- Passes a thumb's push through the top shell of a toy aircraft to a switch on the board beneath.
- Datum: z = 0 on top of the switch's plunger, on the button's axis.
- Switch: plunger 2.5 mm across, travel 0.25 mm, 1.6 N.
- Shell: opening 9.5 mm square with rounded corners of 3.95 mm radius. The rim round it ends at z 2.6; the outer surface is at about z 4.5.
- A foam pad rises to z 0.2, starting 4.3 mm behind the axis.
- The button must not fall out, and must never hold the switch down, whatever the tolerances.
- It goes in from inside, before the shell is closed.
- Needed: 100,000 a year.

The risk is a switch held down by a tight stack of parts, so the button floats. Its flange, 11.2 mm square and 1 mm thick, lies 0.4 mm below the shell's rim while the centre post rests on the plunger. The flange reaches 0.85 mm past the opening on each side, so the button stays captive.

As drawn, the float doesn't cover every tolerance. With usual ones, the shell and the board's seat can each be 0.15 mm out, the switch 0.2 mm, the board 0.1 mm and the button 0.05 mm. At worst that is 0.65 mm, which uses up the 0.4 mm float and the plunger's whole 0.25 mm of travel, and so can hold the switch down. The flange must sit 0.3 mm lower (`KEY_FLOAT` 0.7), which still leaves 0.7 mm over the foam at rest and 0.45 mm when pressed.

The head is 9.2 mm square, with 0.15 mm of play all round at its base. Its top is at z 4.7, just proud of the shell, and still about level with it after the 0.25 mm stroke.

ABS suits a 1.6 N push. The part is moulded and parted at the flange, with a 1 mm roof and a hollow underside. The post is 1.8 mm across at its tip, inside the plunger's 2.5 mm. The flange's underside clears the foam by 1 mm.

The part in CadQuery (millimetres):

```python
"""Power button. It rests on the switch; its float under the shell keeps the switch free until the stack of parts is 0.4 mm too tight.

Drawn in the aircraft's coordinates: the brief's datum is at x = 0, y = -33.7, z = 50.9, and +y points to the rear.
"""

import cadquery as cq

WALL = 1.0
RIB = 1.0
DRAFT = 1.0
BOSS_DRAFT = 0.6
BUTTON_Y, BUTTON_W, BUTTON_R, BUTTON_Z = -33.7, 9.2, 3.8, 55.6
BOARD_T = 0.8
BOARD_Z = 46.3
SWITCH_H = 3
PLUNGER_H = 0.8
KEY_FLOAT = 0.4
KEY_FLANGE_Z = 53.5


def prism(plan, z0, z1, draft=DRAFT):
    """An outline at z0, drawn up to z1 and narrowing by its draft."""
    return cq.Workplane("XY", origin=(0, BUTTON_Y, z0)).placeSketch(plan).extrude(z1 - z0, taper=draft)


def button_plan(grow=0):
    width = BUTTON_W + 2 * grow
    return cq.Sketch().rect(width, width).vertices().fillet(BUTTON_R + grow).reset()


flange = KEY_FLANGE_Z - KEY_FLOAT
boss_tip = BOARD_Z + BOARD_T + SWITCH_H + PLUNGER_H

boss = (
    cq.Workplane("XY", origin=(0, BUTTON_Y, boss_tip))
    .circle(1.8 / 2)
    .extrude(BUTTON_Z - 0.5 - boss_tip, taper=-BOSS_DRAFT)
)

result = (
    prism(button_plan(), flange - 0.5, BUTTON_Z)
    .faces(">Z")
    .edges()
    .fillet(0.5)
    .union(prism(button_plan(RIB), flange - RIB, flange))
    .cut(prism(button_plan(-WALL), flange - RIB, BUTTON_Z - WALL))
    .union(boss)
)
```
